A turning head rides on one ball bearing, and this part holds that bearing's outer ring on a fixed foot. Heights count from the bearing's underside, on its axis. The ring is 37 mm outside and 7 high. The foot's flat top, 56 mm across, lies at height 1 on two sides of the ring, with a 22 mm wide channel between them. A recess in this top, 37.2 mm across and 1 deep, takes the ring's lower end. The top has M3 threads on a 23.2 mm radius at 55, 125, 235 and 305 degrees. Through the middle turns a hub with a flange 33 mm across, from height 7.8 to 9.8. A wide plate turns at 9.8 and above.

An off-centre battery tilts the bearing with 0.16 N m, and the direction of that load travels round the ring as the head turns. A hand pressing on the head can tilt it with 2.2 N m. When people lift the machine by its head, 9 N of base hangs from this part. Make two a year.

Because the load travels round the outer ring, a loose ring would creep in its seat. The seat is therefore bored to 36.92 mm, a press fit of 0.08. Acetal turns cleanly and yields enough for that. Seat and outside are cut in one chucking, so they run true to each other.

A lip 1.8 mm thick closes over the ring and shuts it in against the foot; it carries the 9 N when the machine is lifted, and holds the ring down when a hand tilts the head. Its opening of 34.5 mm overlaps the ring by 1.25 mm and leaves 0.75 mm round the turning flange.

The cap is 7.8 mm high, so its top lies at 8.8, only 1 mm under the turning plate. Hence the four M3 screws are countersunk. The outside is 56 mm, like the foot. Small chamfers of 0.4 mm lead the ring in and break the edges.

CAD program (OpenSCAD, mm):

```openscad
// Bearing cap. Holds the 6805's outer ring, and its lip shuts the ring in against the foot. z = 0 is the cap's underside, at height 1 over the bearing's underside.

$fn = 96;

SINK_HEAD = 6.72;
CLEARANCE = 3.4;
LEAD_IN = 0.4;
FOOT_D = 56;
CAP_BOLT_R = 23.2;
FOOT_BOLT_ANGLES = [55, 125, 235, 305];
BEARING_D = 37;
BEARING_W = 7;
BEARING_SUNK = 1;  // into the foot, where it centres the cap
CAP_SEAT = BEARING_D - 0.08;  // press fit, since the battery's weight travels round the outer ring
CAP_LIP = 1.8;
CAP_OPENING = 34.5;
CAP_H = BEARING_W - BEARING_SUNK + CAP_LIP;
eps = 0.01;

// Clearance hole with a countersink for ISO 10642, down from the origin.
module sunk_hole(depth) {
    translate([0, 0, -depth - eps])
        cylinder(d = CLEARANCE, h = depth + 2 * eps);
    translate([0, 0, -SINK_HEAD / 2])
        cylinder(r1 = 0, r2 = SINK_HEAD / 2 + eps, h = SINK_HEAD / 2 + eps);
}

// (radius, z) corners
CAP_PROFILE = [
    [CAP_SEAT / 2 + LEAD_IN, 0],
    [FOOT_D / 2 - LEAD_IN, 0],
    [FOOT_D / 2, LEAD_IN],
    [FOOT_D / 2, CAP_H - LEAD_IN],
    [FOOT_D / 2 - LEAD_IN, CAP_H],
    [CAP_OPENING / 2, CAP_H],
    [CAP_OPENING / 2, CAP_H - CAP_LIP],
    [CAP_SEAT / 2, CAP_H - CAP_LIP],
    [CAP_SEAT / 2, LEAD_IN]
];

difference() {
    rotate_extrude()
        polygon(CAP_PROFILE);
    for (a = FOOT_BOLT_ANGLES)
        rotate([0, 0, a])
            translate([CAP_BOLT_R, 0, CAP_H])
                sunk_hole(CAP_H);
}
```
